Design the metal end of a folding drone arm, the half of the hinge that moves. 1,600 a year, four per aircraft.

Datum: the butt plane on the arm's axis, outboard positive.

- Arm: carbon tube, 35 mm outside and 32 inside, starting at 3 mm, bonded and riveted.
- Fixed fork: its round nose, 38 mm bore and 42.6 mm across at the face, meets you at the butt. Its slot is 20.4 mm wide, with edges chamfered 1.6 mm at the face. The pivot, an 8 mm shoulder screw, crosses the slot 42 mm inboard and 27 mm to the side. The arm swings 132 degrees.
- Lock sleeve: slides over you from outboard until its mouth is 20 mm inboard of the butt, bore 42.8 mm, and pulls inward on a cone that narrows from 42.4 to 37.4 mm between 34 and 42 mm. A 39.5 x 2 mm O-ring at 30 mm must drag on its bore.
- A 10 mm cable bundle runs through the middle.

The rotor lifts 140 N, 398 mm out. When locked, that load must bypass the pivot.

The joint carries 140 x 0.398 = 55.7 N m, and it should go through the butt and the cone. So the tongue only guides the fold. It is 19.9 mm thick in the 20.4 mm slot, and its hole is 8.3 mm on the 8 mm screw. Once the sleeve has centred the barrel, the tongue touches neither.

The barrel is 42.4 mm across, with a 35.2 mm seat that takes 39 mm of tube in epoxy. Two countersunk rivets back up the glue and lie below the sleeve's bore. The O-ring groove leaves a wall of 2.15 mm. There the moment is 51.5 N m, or about 23 MPa without counting the tube, so 7075 has plenty in hand. Its hardness suits the cone and butt, which wear with each fold.

Inboard of the butt, the tongue keeps to one side and leaves the middle to the cables.

A keyhole-shaped extrusion gives barrel and tongue in one blank. It is sawn, turned, then milled.

The model, in build123d:

```python
"""Tube end. Its tongue only guides the fold: locked, it stands clear of slot and pivot.
x runs outboard along the arm's axis from abreast of the pivot, so the butt lies at x = 42; y points toward the pivot."""

from math import radians, tan
from build123d import *

RIVET_HOLE, RIVET_SINK_D = {3.2: 3.3, 4: 4.1}, {3.2: 6.6, 4: 8.4}  # blind rivets and their countersunk heads
HINGE_R = 310
PIVOT_Y = 27
TUBE_D = 35
TUBE_R = (355, 800)
FORK_X = (-50, 42)
SLOT_HALF = 10.2
PIVOT_D = 8
LOCK_D = 45
END_CONE, END_BORE, END_SEAT_D, END_RIVET_X = [(18.7, 84), (21.2, 76)], 25, TUBE_D + 0.2, 58  # the cone's ends are (radius, x)
LOCK_RING, LOCK_RING_X, LOCK_GROOVE_W = (39.5, 2), 72, 2.65  # O-ring
TONGUE_Y, TONGUE_HALF, TONGUE_FILLET, FLANK_FILLET, KNUCKLE_R, KNUCKLE_HOLE = 13, SLOT_HALF - 0.25, 4.8, 1.5, 7.3, PIVOT_D + 0.3
CUT = Mode.SUBTRACT


def outline(*corners):
    """A flat face through corners (u, v) or (u, v, radius)."""
    face = Face(Wire.make_polygon([c[:2] for c in corners]))
    for u, v, radius in (c for c in corners if len(c) > 2 and c[2] > 0):
        face = face.fillet_2d(radius, [face.vertices().sort_by_distance((u, v, 0))[0]])
    return face if face.normal_at().Z > 0 else -face


def rectangle(us, vs, radius=0):
    return outline((us[0], vs[0], radius), (us[1], vs[0], radius), (us[1], vs[1], radius), (us[0], vs[1], radius))


def prism(face, start, end, draft=0, on=Plane.XY):
    """The face drawn from start to end along the plane's normal, narrowing by the draft on its way."""
    way = on.z_dir * (end - start)
    face = on.offset(start) * face
    face = face if face.normal_at().dot(way) > 0 else -face
    solid = Solid.extrude(face, way)
    if draft:
        sides = [f for f in solid.faces() if abs(f.normal_at().dot(on.z_dir)) < 0.5]
        solid = solid.draft(sides, Plane(on.offset(start).origin, z_dir=way), draft)
    return solid


def peg(spot, d, start, end, draft=0, on=Plane.XY):
    """A round of diameter d at start that narrows by the draft toward end."""
    base = Plane(on.from_local_coords((*spot, start)), x_dir=on.x_dir, z_dir=on.z_dir * (end - start))
    length = abs(end - start)
    return Solid.make_cone(d / 2, d / 2 - length * tan(radians(draft)), length, base) if draft else Solid.make_cylinder(d / 2, length, base)


def pad(face, start, end, draft=0, on=Plane.XY, mode=Mode.ADD):
    add(prism(face, start, end, draft, on), mode=mode)


def pocket(face, start, end, draft=0, on=Plane.XY):
    pad(face, start, end, draft, on, CUT)


def bosses(spots, d, start, end, draft=0, on=Plane.XY, mode=Mode.ADD):
    add([peg(spot, d, start, end, draft, on) for spot in spots], mode=mode)


def holes(spots, d, start, end, draft=0, on=Plane.XY):
    bosses(spots, d, start, end, draft, on, CUT)


def turned(*profile, about=Axis.Z, mode=Mode.ADD):
    """Revolves corners (radius, place along the axis[, fillet]) about Z or X."""
    section = Plane.XZ * outline(*profile) if about == Axis.Z else outline(*[(x, r, *rest) for r, x, *rest in profile])
    revolve(section, about, mode=mode)


AXIS = [(0, 0)]
SIDEWAYS = Plane.XZ  # sketches in (x, z), drawn toward -y
BUTT_X = FORK_X[1]
END_X, END_R = END_CONE[0][1], END_CONE[1][0]
END_PROFILE = [*END_CONE, (END_R, 18.4), (37.6, 2)]
END_SEAT_X, END_BORE_X, END_RIVET_Z = TUBE_R[0] - HINGE_R, BUTT_X - 6, END_R - 0.4
END_SINK_D = RIVET_SINK_D[3.2] + 2 * (END_R - END_RIVET_Z)


def tongue_plan():
    top = PIVOT_Y + KNUCKLE_R
    return outline((END_X, -25), (BUTT_X, -25), (BUTT_X, TONGUE_Y, TONGUE_FILLET), (10, TONGUE_Y, 10), (-KNUCKLE_R, PIVOT_Y - 4, 7), (-KNUCKLE_R, top, 7), (END_X, top))


groove = (LOCK_RING_X - LOCK_GROOVE_W / 2, LOCK_RING_X + LOCK_GROOVE_W / 2)
with BuildPart() as end:
    turned((0, END_X), *END_PROFILE, (END_PROFILE[-1][0], -2 * KNUCKLE_R), (0, -2 * KNUCKLE_R), about=Axis.X)
    turned(*[(LOCK_RING[0] / 2, x) for x in groove], *[(LOCK_D, x) for x in groove[::-1]], about=Axis.X, mode=CUT)
    pad(tongue_plan(), -LOCK_D, LOCK_D, mode=Mode.INTERSECT)
    for way in (1, -1):
        pocket(rectangle((-2 * KNUCKLE_R, BUTT_X), (way * TONGUE_HALF, way * LOCK_D), FLANK_FILLET), 0, -2 * PIVOT_Y, on=SIDEWAYS)
        holes([(END_RIVET_X, 0)], END_SINK_D + 1, way * (END_R + 0.5), way * (END_R - 3), 45)
    holes([(END_RIVET_X, 0)], RIVET_HOLE[3.2], -END_R, END_R)
    holes(AXIS, END_BORE, END_X, END_BORE_X, on=Plane.YZ)
    holes(AXIS, END_SEAT_D, END_X, END_SEAT_X, on=Plane.YZ)
    holes(AXIS, END_SEAT_D + 1, END_X, END_X - 1, 45, Plane.YZ)
    holes([(0, PIVOT_Y)], KNUCKLE_HOLE, -TONGUE_HALF, TONGUE_HALF)

result = end.part
```
